- Turns a small rotor's drive through 90° and slows it 6:1. Datum: the crossing of pinion axis and rotor axis; z up along the rotor's shaft, mm.
- Nylon pinion, below the gear: 9 involute teeth, module 0.3, 20°, base radius 1.27, tip radius 1.71, root radius 1.0. Its teeth lie 6.6 to 9.5 from the rotor axis; beyond that is a collar 3.6 across.
- Rotor shaft: 1.49 across, with a knurled band of 1.56 from z 0.15 to 4.65; the gear goes on from below.
- Ball bearings: inner rings 2.3 across, faces at z -0.85 and 5.65. The gear carries lift and push between them and may touch nothing but the inner rings.
- Housing: 20 across inside.
- Load: 7 N mm at 5,500 rpm, dry running.
- Quantity: 400,000 a year.

6:1 on 9 teeth means 54 teeth. Where they can stand is set by the pinion. Inside 6 x 1.27 = 7.6 mm radius its involute has ended. Farther out the crown teeth lean more and run to a point: at 8.9 mm their tips are only 0.09 mm wide. So the teeth run from 8.0 to 8.9 mm.

That is a short tooth, but the force is small: 7 / 8 = 0.9 N. If one tooth takes it all at its tip, its root sees about 10 MPa, which acetal carries easily. Acetal also runs dry against a plastic pinion. All teeth point one way, so the gear is moulded with the parting at the back of its 0.8 mm web. Six holes lighten the web.

The hub runs from one bearing to the other with 0.05 mm of end play. Its ends taper to 2.3 mm, the size of the inner rings. The 1.50 mm bore slides over the plain shaft and bites on the knurl.

The model, in build123d:

```python
"""Crown gear."""

import math
from functools import cache
from build123d import *

UP = (Align.CENTER, Align.CENTER, Align.MIN)
WALL = 0.8
ABS_WALL = 0.9
DRAFT = 0.75
PLAY = 0.1
LEAD_IN = 0.3
RIM = 1.8
ARM_FLOOR = RIM + ABS_WALL
POD_TOP = 14.2
MOTOR_Z = 5.75
MODULE, PRESSURE_ANGLE, BACKLASH = 0.3, 20, 0.08
PINION_TEETH = 9
PINION_SHIFT = 0.2
TOOTH_DEPTH, TIP_CLEARANCE, ROTOR_PLAY = 1.95 * MODULE, 0.4 * MODULE, 0.05  # working depth; the rotor's end play
GEAR_TEETH, GEAR_IN, GEAR_OUT, GEAR_HUB_D, GEAR_HOLE_D, GEAR_HOLE_R = 54, 8, 8.9, 3.4, 3.8, 4.9
RATIO = GEAR_TEETH / PINION_TEETH
PINION_R = MODULE * PINION_TEETH / 2
PINION_TIP_R = PINION_R + MODULE * (1 + PINION_SHIFT)
BEARING_W = 2
INNER_RING_D = 2.3
LOWER_BEARING_Z, UPPER_BEARING_Z = ARM_FLOOR + 0.2, POD_TOP - WALL - BEARING_W
SHAFT_D = 1.49


def tan(degrees):
    return math.tan(math.radians(degrees))


def pin(at, d, root, tip, mode=Mode.ADD, taper=DRAFT):
    """A round boss or cored hole along z, d across at its tip and wider toward its root."""
    radii = (d / 2 + abs(tip - root) * tan(taper), d / 2)
    with Locations((*at, min(root, tip))):
        if taper:
            Cone(*(radii if tip > root else radii[::-1]), abs(tip - root), align=UP, mode=mode)
        else:
            Cylinder(d / 2, abs(tip - root), align=UP, mode=mode)


def lead_in(at, d, mouth, inward, size=LEAD_IN):
    """The chamfer at the mouth of a hole along z; inward is 1 if the hole runs up from there."""
    pin(at, d - 2 * size, mouth, mouth + inward * 2 * size, Mode.SUBTRACT, taper=45)


def involute(angle):
    return math.tan(angle) - angle


PINION_BASE_R = PINION_R * math.cos(math.radians(PRESSURE_ANGLE))


def half_tooth(radius):
    """Half the angle of a pinion tooth at that radius, in radians."""
    on_pitch = (math.pi / 2 + 2 * PINION_SHIFT * tan(PRESSURE_ANGLE)) / PINION_TEETH
    return on_pitch + involute(math.radians(PRESSURE_ANGLE)) - involute(math.acos(min(PINION_BASE_R / radius, 1)))


GEAR_WEB_Z = PINION_TIP_R + TIP_CLEARANCE  # above the pinion's axis
GEAR_FOOT, GEAR_TOP = LOWER_BEARING_Z + BEARING_W - MOTOR_Z, UPPER_BEARING_Z - ROTOR_PLAY - MOTOR_Z


def crown_tooth(radius):
    """A crown tooth's section at that radius: there it is a rack whose pressure angle suits its own pitch."""
    rolling = radius / RATIO
    slope = math.tan(math.acos(PINION_BASE_R / rolling))
    on_pitch = math.pi * radius / GEAR_TEETH - rolling * half_tooth(rolling) - BACKLASH / 2
    levels = (PINION_TIP_R - TOOTH_DEPTH, GEAR_WEB_Z)
    flank = [(on_pitch + (z - rolling) * slope, z) for z in levels]
    with BuildSketch(Plane.YZ.offset(radius)) as section:
        Polygon(*flank, *[(-y, z) for y, z in flank[::-1]], align=None)
    return section.sketch


@cache
def make_crown_gear():
    """z = 0 is the height of the pinion's axis; the teeth point down."""
    with BuildPart() as tooth:
        loft([crown_tooth(GEAR_IN), crown_tooth(GEAR_OUT)], ruled=True)
    with BuildPart() as gear:
        with BuildSketch(Plane.XY.offset(GEAR_WEB_Z)):
            Circle(GEAR_OUT + PLAY)
            with PolarLocations(GEAR_HOLE_R, 6):
                Circle(GEAR_HOLE_D / 2, mode=Mode.SUBTRACT)
        extrude(amount=WALL)
        with PolarLocations(0, GEAR_TEETH):
            add(tooth.part)
        for end, way in ((GEAR_FOOT, -1), (GEAR_TOP, 1)):  # the hub's ends touch the inner rings only
            pin((0, 0), GEAR_HUB_D - 0.2, GEAR_WEB_Z, end - way * 0.5)
            pin((0, 0), INNER_RING_D, end - way * 0.5, end, taper=40)
        pin((0, 0), SHAFT_D + 0.01, GEAR_FOOT, GEAR_TOP, Mode.SUBTRACT, taper=0)
        lead_in((0, 0), SHAFT_D + 0.01, GEAR_TOP, -1, 0.15)
    return gear.part


result = make_crown_gear()
```
